- 50 a year, for a driverless cart carrier used indoors.
- The part gives the control cabinet a bolting face inside the top of the vehicle's nose.
- Datum: x from the centre line, y rearward from the nose's front face.
- The nose is 6 mm plate, with inner faces at x ±289 and y 6 and inside corners of radius 30. The bolting face is level with its top edge.
- A bulkhead closes the nose at y 194.
- The cabinet has holes for M8 screws at (±110, 22), (±271, 70) and (±271, 165). Its base is 5 mm thick, and the screws are 16 mm long.
- Somebody may lean on the cabinet with 300 N, 735 mm above the joint.
- A scanner on its bracket, 212 mm wide and 144 mm deep, must go down through the opening. Cables pass at x ±238, y 180.

The cabinet needs threads on three sides and a large hole in the middle, so the part is a U-shaped frame. It is laser cut from 10 mm S235 and welded to the nose, which is also steel. Holes are tapped in a jig beforehand.

Leaning gives 300 × 0.735 = 221 N m. Over the 143 mm between front and rear screws that is 1.5 kN, shared by two screws. Ten millimetres gives each M8 more than one diameter of thread, so no nuts are needed where no spanner reaches.

The front strip is 30 mm wide and ends at y 36. That leaves 158 mm to the bulkhead for the 144 mm scanner. The side strips are 34 mm wide, and their inner edges at x ±255 clear the cables. Outer corners have a radius of 30.5 mm to sit inside the nose's bend; inner corners have 20 mm.

The part in CadQuery (millimetres):

```python
"""Nose rim."""

import cadquery as cq

SIDES = (-1, 1)
HALF = 295
CORNER_R = 36
WALL = 6
CABINET_D = 202
BULKHEAD_T = 8
RIM_T, RIM_FRONT, RIM_SIDE = 10, 36, 255  # the frame that the cabinet is bolted to
CABINET_BOLTS = [(s * x, y) for s in SIDES for x, y in ((110, 22), (271, 70), (271, 165))]


def plate(half, front, depth, radius):
    """A plate from front to depth in y, with its two front corners rounded."""
    return (
        cq.Workplane("XY", origin=(0, front, 0))
        .box(2 * half, depth - front, RIM_T, centered=(True, False, False))
        .edges("|Z and <Y")
        .fillet(radius)
    )


def rim(wall, depth):
    x, r = HALF - wall, CORNER_R - wall + 0.5
    return plate(x, wall, depth, r).cut(plate(RIM_SIDE, RIM_FRONT, depth, 20))


bolt_holes = cq.Workplane("XY").pushPoints(CABINET_BOLTS).circle(8 / 2).extrude(RIM_T)

result = rim(WALL, CABINET_D - BULKHEAD_T).cut(bolt_holes)
```
